A rack power unit's steel case is open at the back. This panel closes it and carries ten outlets, the cord and the earth points. Positions run from the panel's middle, positive toward the cord's end.

1. Case inside: 429.6 x 41.1 mm before 0.06 to 0.12 mm of powder on each face.
2. Case screws: M3, 6 mm ahead of the panel's outer face; at 0 and ±182 mm along top and bottom, ±11 mm from mid-height at the ends.
3. Outlets: 25 mm square openings every 32 mm, from +104 to -184 mm.
4. Cord bushing at +197 mm: 15.9 mm hole with flats 14 mm apart.
5. Earth points at +150 mm: an M4 press-in stud 10 mm above the middle, and an M4 clinch nut (5.4 mm hole) 10 mm below. Both need bare metal that doesn't rust.
6. Loads: 150 N push and 67 N pull at any outlet; 156 N on the cord.
7. Yearly need: 20,000.

Bare earth points decide the material: galvanised DX51D, 1.21 mm thick, so that zinc guards the metal where the powder is masked. The panel is stamped in a progressive die, its ends are folded on a brake, and it is powder coated.

At 429 x 40.5 mm it has 0.3 mm of room on each side. Two powder layers of 0.12 mm still let it slide in.

Ten openings leave only 7.7 mm of sheet above and below them. The 12 mm flanges carry the load there: 150 N midway between screws puts 75 x 182 / 4 = 3,400 N·mm on each strip. Its section modulus with the flange is about 41 mm³, so the stress is 83 MPa. A flat strip would have under 2 mm³ and would yield.

The flanges also take the case screws. Collars drawn inward make each thread 2.4 mm long, nearly five turns of M3. The flats in the cord's hole stop the bushing from turning.

The model, in FreeCAD:

```python
"""Rear panel: z = 0 on its outer face, +z into the case, +x toward the cord's end and +y downward.

REAR_X, CORD_X and EARTH_X count the other way along x, so the cuts turn their signs.
"""

import FreeCAD as App
import Part
from FreeCAD import Vector

LENGTH = 432
HEIGHT = 43.5
SHEET = 1.21  # 18 gauge; every bend has one thickness as its inner radius
FIT = 0.3
LIP = 12  # the rear panel's flanges
PANEL_L, PANEL_H = LENGTH - 2 * (SHEET + FIT), HEIGHT - 2 * (SHEET + FIT)
PANEL_PAN = (PANEL_L, PANEL_H, LIP, 2)
SCREW = 3
COLLAR_H = 1.2
SCREW_BACK, SCREW_PITCH, END_PITCH = 6, 182, 22  # from the rear edge; along the top; on the end walls
SCREW_X = (-SCREW_PITCH, 0, SCREW_PITCH)  # the same three in the bottom
END_Y = (-END_PITCH / 2, END_PITCH / 2)
REAR_X = [184 - 32 * i for i in range(10)]
CORD_X, EARTH_X, EARTH_Y = -197, -150, 10  # cord; stud above the middle and earth screw below it
OUTLET_CUT = 25
CUT_R = 0.8
BUSH_HOLE = 15.9
BUSH_FLATS = 14
EARTH_D = 4
CLINCH_HOLE = 5.4

X, Y, Z = Vector(1, 0, 0), Vector(0, 1, 0), Vector(0, 0, 1)


def block(length, width, height, x=0):
    """A box standing on z = 0, centred on (x, 0)."""
    return Part.makeBox(length, width, height, Vector(x - length / 2, -width / 2, 0))


def edges_along(shape, axis, z):
    """The edges parallel to `axis` whose middle is at height z."""
    return [
        e
        for e in shape.Edges
        if abs(e.CenterOfMass.z - z) < 1e-6 and abs(e.tangentAt(e.FirstParameter).dot(axis)) > 0.999
    ]


def trough(run, width, height, r):
    """A solid block with its two long bottom edges rounded."""
    body = block(run, width, height)
    return body.makeFillet(r, edges_along(body, X, 0))


def channel(run, width, height, t, r):
    """A floor with a bend and a wall on both sides, `run` long in x and `width` over the walls."""
    inside = trough(run, width - 2 * t, height - t, t).translated(Vector(0, 0, t))
    body = trough(run, width, height, 2 * t).cut(inside)
    return body.makeFillet(r, edges_along(body, Y, height))


def pan(length, width, height, r):
    """A tray folded from one blank, with open corners."""
    floor_l, floor_w = length - 4 * SHEET, width - 4 * SHEET
    sides = channel(floor_l, width, height, SHEET, r)
    ends = channel(floor_w, length, height, SHEET, r).rotated(Vector(0, 0, 0), Z, 90)
    return sides.fuse(ends).removeSplitter()


def flatted(d, flats):
    return Part.makeCylinder(d / 2, SHEET).common(block(d, flats, SHEET))


def on_sides(d):
    """Pins at the screw places on the top and bottom walls, from the outside in."""
    return [
        Part.makeCylinder(d / 2, SHEET + COLLAR_H, Vector(x, side * PANEL_H / 2, SCREW_BACK), Vector(0, -side, 0))
        for side in (-1, 1)
        for x in SCREW_X
    ]


def on_ends(d):
    """Pins at the screw places on the end walls, from the outside in."""
    return [
        Part.makeCylinder(d / 2, SHEET + COLLAR_H, Vector(side * PANEL_L / 2, y, SCREW_BACK), Vector(-side, 0, 0))
        for side in (-1, 1)
        for y in END_Y
    ]


def tapped_collars(part):
    collars = part.multiFuse(on_sides(SCREW + SHEET) + on_ends(SCREW + SHEET))
    return collars.cut(on_sides(SCREW) + on_ends(SCREW)).removeSplitter()


outlets = []
for x in REAR_X:
    outlet = block(OUTLET_CUT, OUTLET_CUT, SHEET, -x)
    outlets.append(outlet.makeFillet(CUT_R, edges_along(outlet, Z, SHEET / 2)))
bush = flatted(BUSH_HOLE, BUSH_FLATS).translated(Vector(-CORD_X, 0, 0))
earth = Part.makeCylinder(EARTH_D / 2, SHEET, Vector(-EARTH_X, -EARTH_Y, 0))
clinch = Part.makeCylinder(CLINCH_HOLE / 2, SHEET, Vector(-EARTH_X, EARTH_Y, 0))

panel = pan(*PANEL_PAN).cut(outlets + [bush, earth, clinch])

result = tapped_collars(panel)
Part.show(result)
```
